A small three-stage gearbox turns the robot's side brush. Its tray is open at the top; this part closes it, carries the motor and holds the gear pins upright. Datum: tray underside on the motor's axis, x toward the brush, mm.

- Tray: rim at z 12.6, outline radius 13.2 round x 0 and x 39. Pilot holes for 2.2 screws at (32, ±13.8).
- Pins, 2 mm, at x 13, 26 and 39, with their tops at z 14.9. The gears on them end at z 12.2, 8.8 and 5.4 and must not climb.
- Motor: 32 diameter, face down at z 15, spigot 6.2, M2.5 threads at (0, ±8).

A snag puts 15 N on the last gear's teeth. Hair and dust are about. Two gearboxes per robot make 100,000 a year.

Rim and motor face are 2.4 mm apart, so the lid is a plate of that thickness. ABS is stiff enough for the motor, and a two-part mould forms it all.

Each pin passes through a post that reaches down to 0.1 mm above its gear. The three posts are 0.3, 3.7 and 7.1 mm long. They hold the gears at their levels without washers.

The pins must not work upward either. The motor covers the first hole, which can therefore go right through. The other two lie outside the motor and have 1 mm caps.

The pin holes are 2.05 mm and slightly flared at the mouth, so that the lid drops over all three pins. Two ears take the screws at the brush end. Both gearboxes are alike, so one mould makes all the lids.

The model, in FreeCAD:

```python
"""Side lid."""

import math
import FreeCAD as App
import Part
from FreeCAD import Vector

DRAFT = 0.6
SIDES = (1, -1)  # left, right
SMALL_CLEAR = 2.5
PIN_SEAT = 2.05
SIDE_STAGE = (0.5, 12, 40)  # three times: 37 to 1
SIDE_PITCH = SIDE_STAGE[0] * (SIDE_STAGE[1] + SIDE_STAGE[2]) / 2
SIDE_PLANES, SIDE_FACE, SIDE_RIM, SIDE_TOP = (9.2, 5.8, 2.4), 3, 12.6, 15
SIDE_SCREWS = [(32, 13.8), (32, -13.8)]
SIDE_MOTOR = dict(boss=6.2, screw=2.5, pitch=16)


def lobe(a, b, r, start, end):
    """A band round two equal circles, which lie along x."""
    p = [Vector(a[0], r, start), Vector(a[0], -r, start), Vector(b[0], -r, start), Vector(b[0], r, start)]
    outline = Part.Wire([
        Part.Arc(p[0], Vector(a[0] - r, 0, start), p[1]).toShape(),
        Part.LineSegment(p[1], p[2]).toShape(),
        Part.Arc(p[2], Vector(b[0] + r, 0, start), p[3]).toShape(),
        Part.LineSegment(p[3], p[0]).toShape(),
    ])
    return Part.Face(outline).extrude(Vector(0, 0, end - start))


def cylinders(d, places, start, end):
    return [Part.makeCylinder(d / 2, end - start, Vector(x, y, start)) for x, y in places]


def boss(d, at, start, end, draft=DRAFT):
    """A round boss from one level down to another; the draft narrows it on the way."""
    height = start - end
    tip = d / 2 - height * math.tan(math.radians(draft))
    return Part.makeCone(d / 2, tip, height, Vector(*at, start), Vector(0, 0, -1))


def lead_in(d, at, mouth, size=0.3):
    """A chamfer at the mouth of a hole that runs from that level up."""
    return Part.makeCone(d / 2 + size, d / 2 - 0.1, size + 0.1, Vector(*at, mouth))


def motor_holes(motor, top):
    return (cylinders(motor["boss"] + 0.2, [(0, 0)], 0, top)
            + cylinders(motor["screw"] + 0.3, [(0, s * motor["pitch"] / 2) for s in SIDES], 0, top))


SIDE_OUT = (3 * SIDE_PITCH, 0)
SIDE_PINS = [(SIDE_PITCH, 0), (2 * SIDE_PITCH, 0)]

part = lobe((0, 0), SIDE_OUT, 13.2, SIDE_RIM, SIDE_TOP)
added = cylinders(5, SIDE_SCREWS, SIDE_RIM, SIDE_TOP)
for at, plane in zip(SIDE_PINS + [SIDE_OUT], SIDE_PLANES):
    added.append(boss(4.4, at, SIDE_RIM, plane + SIDE_FACE + 0.1))
holes = motor_holes(SIDE_MOTOR, SIDE_TOP)
added += cylinders(4.6, [SIDE_PINS[1], SIDE_OUT], SIDE_TOP, SIDE_TOP + 1)  # these and the motor shut the pins in
part = part.multiFuse(added).removeSplitter()

holes += cylinders(PIN_SEAT, SIDE_PINS + [SIDE_OUT], 0, SIDE_TOP)
for at, plane in zip(SIDE_PINS + [SIDE_OUT], SIDE_PLANES):
    holes.append(lead_in(PIN_SEAT, at, plane + SIDE_FACE + 0.1))
holes += cylinders(SMALL_CLEAR, SIDE_SCREWS, SIDE_RIM, SIDE_TOP)
for tool in holes:
    part = part.cut(tool)

result = part.removeSplitter()
Part.show(result)
```
